A driver's cradle has three beams in a triangle and an arm at each corner. This part ties two beams and the arm together.

- Origin: the cradle's centre, y outward along the arm. Heights count from the beams' flanges.
- M8 threads in the flanges: (±179, 314) and (±157, 352).
- The back of the arm's inner plate lies on a slope that starts from y = 394 at height 0 and leans outward 26° from upright. The plate's lower edge is 14 mm up the slope, so this part can pass beneath it. It has M8 holes at x = ±102, 28 mm up the slope. Behind it, the arm walls' folded edges leave about 249 mm.
- A flat floor plate lies on top.
- At two corners a post is screwed from below at x = 122 or -122, y = 351.
- Two legs push or pull the arm, up to 5.4 kN each at peak thrust.
- 180 a year.

The beams want to hinge about their corner when the legs pull at the arm. A flat plate across both flanges resists that in its own plane, where it is stiffest.

- **Plate:** 5 mm S235, 419 mm wide at its inner edge and about 102 mm deep. Its sides run parallel to the beams, and four 9 mm holes meet the flange threads.
- **Lip:** the outer edge turns up 64° to lie behind the arm's plate. It is 38 mm high and 232 mm wide, so it passes between the folded edges.
- **Threads:** two M8 clinch nuts in the lip, because the inside of the arm is closed by then.
- **Post holes:** both are cut in every piece. A spare hole costs seconds of laser time and keeps all corners the same part.

Everything else is flat, so the floor plate lies down without packing.

The part in CadQuery (millimetres):

```python
"""Corner gusset. Here z counts from the ground: the beams' flanges, height 0 in the brief, lie at z = 535."""

import math
import cadquery as cq

CLEAR = {3: 3.4, 4: 4.5, 5: 5.5, 6: 6.6, 8: 9, 10: 11, 12: 13.5}
CLINCH = {4: (5.4, 7.9, 0.9, 2), 5: (6.4, 8.7, 0.9, 2), 6: (8.7, 11, 0.9, 4), 8: (10.5, 12.7, 1.4, 5.5), 10: (14, 17.4, 3, 7.5)}  # clinch nuts: shank, body, and their heights
CRADLE_T, CRADLE_Z = 5, (447, 535)
BEAM_Y = 339
BEAM_HALF = 255
BEAM_BOLT = 312
WING_ANGLE = 20
WING_TOP = 803
ARM_INNER = ((4, 535), (137, WING_TOP))  # (distance along an arm wall, here called a wing; height) at the foot and the top of the arm's sloping inner face
GUSSET_LIP = 116
LIP_DEPTH = 38
GUSSET_Y = 295
REAR_POST = (243, -281)
BOTH = (1, -1)


def sin(degrees):
    return math.sin(math.radians(degrees))


def cos(degrees):
    return math.cos(math.radians(degrees))


def tan(degrees):
    return math.tan(math.radians(degrees))


def turned(x, y, angle):
    """The point (x, y), turned about the z axis."""
    return x * cos(angle) - y * sin(angle), x * sin(angle) + y * cos(angle)


def arm_y(distance):
    """The y of the point at this distance along an arm's wing."""
    return turned(BEAM_HALF + distance * cos(WING_ANGLE), -BEAM_Y - distance * sin(WING_ANGLE), 120)[1]


def on_beams(y):
    """The two points of the beams' bolt lines that lie at this y."""
    return [(s * (BEAM_BOLT - y * sin(30)) / cos(30), y) for s in BOTH]


GUSSET_LIP_BOLTS = [(s * 102, 28) for s in BOTH]  # across the arm's inner face, and up it from its foot
GUSSET_SPOTS = on_beams(314) + on_beams(352)
(FOOT_D, FOOT_Z), (TOP_D, TOP_Z) = ARM_INNER
FOOT_Y = arm_y(FOOT_D)
INNER_SLOPE = math.degrees(math.atan2(TOP_Z - FOOT_Z, arm_y(TOP_D) - FOOT_Y))


def beam_edge(y):
    """The x at which a plate that lies on the beams' flanges ends, at this y."""
    return (BEAM_Y - 2 * CRADLE_T - y * sin(30)) / cos(30)


bottom = CRADLE_Z[1]
top = bottom + CRADLE_T
far = FOOT_Y + (top - FOOT_Z) / tan(INNER_SLOPE)
back = far - 12

# The plate on the beams' flanges
plate = (
    cq.Workplane("XY", origin=(0, 0, bottom))
    .polyline([
        (beam_edge(GUSSET_Y), GUSSET_Y),
        (beam_edge(back), back),
        (-beam_edge(back), back),
        (-beam_edge(GUSSET_Y), GUSSET_Y),
    ])
    .close()
    .extrude(CRADLE_T)
)

# The lip, with its bend, drawn from the side
bend = CRADLE_T * tan(INNER_SLOPE / 2)  # from the sharp corner to the end of the bend


def on_lip(v, depth=0):
    """The (y, z) at this distance up the lip from its sharp corner, and this deep behind its face."""
    return (
        far + v * cos(INNER_SLOPE) + depth * sin(INNER_SLOPE),
        top + v * sin(INNER_SLOPE) - depth * cos(INNER_SLOPE),
    )


lip = (
    cq.Workplane("YZ")
    .moveTo(back, top)
    .lineTo(far - bend, top)
    .tangentArcPoint(on_lip(bend), relative=False)
    .lineTo(*on_lip(LIP_DEPTH))
    .lineTo(*on_lip(LIP_DEPTH, CRADLE_T))
    .lineTo(*on_lip(bend, CRADLE_T))
    .tangentArcPoint((far - bend, bottom), relative=False)
    .lineTo(back, bottom)
    .close()
    .extrude(GUSSET_LIP, both=True)
    .faces(">Z").edges("not |X").fillet(3)
)

part = plate.union(lip)
part = part.edges("|Z").filter(lambda e: abs(e.Center().x) < GUSSET_LIP + 1).fillet(2)
part = part.edges("|Z").filter(lambda e: abs(e.Center().x) > GUSSET_LIP + 5).fillet(3)

# Screws into the beams, and the rear posts' screws, which come up through the floor
post_x, post_y = turned(*REAR_POST, 120)
screws = (
    cq.Workplane("XY", origin=(0, 0, bottom))
    .pushPoints(GUSSET_SPOTS + [(s * post_x, post_y) for s in BOTH])
    .circle(CLEAR[8] / 2)
    .extrude(CRADLE_T)
)

# Clinch nuts in the lip
inner_face = cq.Plane(
    origin=(0, FOOT_Y, FOOT_Z),
    xDir=(1, 0, 0),
    normal=(0, -sin(INNER_SLOPE), cos(INNER_SLOPE)),
)
nuts = (
    cq.Workplane(inner_face)
    .pushPoints(GUSSET_LIP_BOLTS)
    .circle(CLINCH[8][0] / 2)
    .extrude(-CRADLE_T)
)

result = part.cut(screws).cut(nuts)
```
